A switch lever is carried on a cabinet's door post by this part, which also guards the crank behind the lever. The post takes two M8 countersunk bolts, 110 mm apart. Midway between them, 21 mm in front of the post's face, lies the lever's pivot. A flat bearing plate, 4 mm thick and square to the pivot, holds it and must be joined to this part's side. Beyond that plate, crank and rod end sweep a circle of 28 mm radius round the pivot and reach 18 mm sideways; the rod leaves toward the post. The bolts see up to 1 kN each when the lever is forced. Each switch has one, which makes 3,000 a year.

The guard has to go round a 28 mm sweep and stay open at the back for the rod. Flat bar bent into an arch does both, and its ends turn outward as feet. The inside radius is 30 mm, 2 mm clear of the moving parts, and the 25 mm width covers their 18 mm reach.

Thickness comes from the feet. A bolt's 1 kN acts 22 mm from the leg's middle: 22 Nm over 25 × 6²/6 = 150 mm³ is 147 MPa. Mild steel S235 carries that at 6 mm. The weak spot is the 8.5 mm hole in the curve, 22.5 mm from the bolt's line: 22.5 Nm over 16.5 × 6²/6 = 99 mm³ is 227 MPa, and the direct pull adds 10 MPa. That is just past the steel's 235 MPa, so the arch needs the bearing plate's help. The plate lies along foot and leg to beyond this hole and is 27 mm deep beside it: 4 × 27²/6 = 486 mm³, or 46 MPa if it takes the whole moment. Its weld must therefore run from the foot to beyond the hole.

The feet span 140 mm, with their back faces 21 mm behind the pivot. Their 9 mm holes are countersunk to 18 mm from the front, so the bolt heads lie flush. Holes are drilled after bending, which keeps the 110 mm true. The bearing plate is welded to the side edge before plating. One more hole, 8.5 mm, goes through the curve.

CAD program (FreeCAD, mm):

```python
"""Arch."""

import FreeCAD as App
import Part
from FreeCAD import Vector
from math import cos, radians, sin

MOUNT_D = 9
ARCH_W, ARCH_T, ARCH_R, ARCH_BEND, ARCH_BACK = 25, 6, 33, 9, 21
ARCH_L, FOOT_R = 140, 4
ARCH_HOLE, ARCH_HOLE_ANGLE = 8.5, -80
ARCH_BOLTS, SINK_D = 110, 18  # two ISO 10642 M8


def polar(r, angle):
    return Vector(r * cos(radians(angle)), r * sin(radians(angle)), 0)


foot = ARCH_T / 2 - ARCH_BACK


def side(d):
    """One long side of the strip, d outside its centre line, from foot to foot."""
    x, r = foot + d, ARCH_R + d
    bend = Vector(foot + ARCH_BEND, ARCH_R + ARCH_BEND, 0)
    end = Vector(x, ARCH_L / 2, 0)
    start = Vector(x, bend.y, 0)
    middle = bend + polar(ARCH_BEND - d, 225)
    stop = Vector(bend.x, r, 0)
    top = Vector(0, r, 0)
    half = [
        Part.LineSegment(end, start).toShape(),
        Part.Arc(start, middle, stop).toShape(),
        Part.LineSegment(stop, top).toShape(),
    ]
    mirrored = [e.mirror(Vector(0, 0, 0), Vector(0, 1, 0)) for e in reversed(half)]
    arc = Part.Arc(top, Vector(r, 0, 0), Vector(0, -r, 0)).toShape()
    return half + [arc] + mirrored


def foot_end(y):
    return Part.LineSegment(Vector(foot - ARCH_T / 2, y, 0), Vector(foot + ARCH_T / 2, y, 0)).toShape()


inner, outer = side(-ARCH_T / 2), side(ARCH_T / 2)
edges = inner + [foot_end(-ARCH_L / 2)] + outer[::-1] + [foot_end(ARCH_L / 2)]
profile = Part.Face(Part.Wire(edges))
profile.translate(Vector(0, 0, -ARCH_W / 2))
arch = profile.extrude(Vector(0, 0, ARCH_W))

ends = [
    e for e in arch.Edges
    if abs(abs(e.CenterOfMass.y) - ARCH_L / 2) < 1e-4 and abs(e.Length - ARCH_T) < 1e-4
]
arch = arch.makeFillet(FOOT_R, ends)

for y in (-ARCH_BOLTS / 2, ARCH_BOLTS / 2):
    p = Vector(ARCH_T - ARCH_BACK, y, 0)
    arch = arch.cut(Part.makeCylinder(MOUNT_D / 2, 2 * ARCH_T, p, Vector(-1, 0, 0)))
    arch = arch.cut(Part.makeCone(SINK_D / 2, 0, SINK_D / 2, p, Vector(-1, 0, 0)))

arch = arch.cut(Part.makeCylinder(
    ARCH_HOLE / 2, 2 * ARCH_T, polar(ARCH_R - ARCH_T, ARCH_HOLE_ANGLE), polar(1, ARCH_HOLE_ANGLE)))

result = arch
Part.show(result)
```
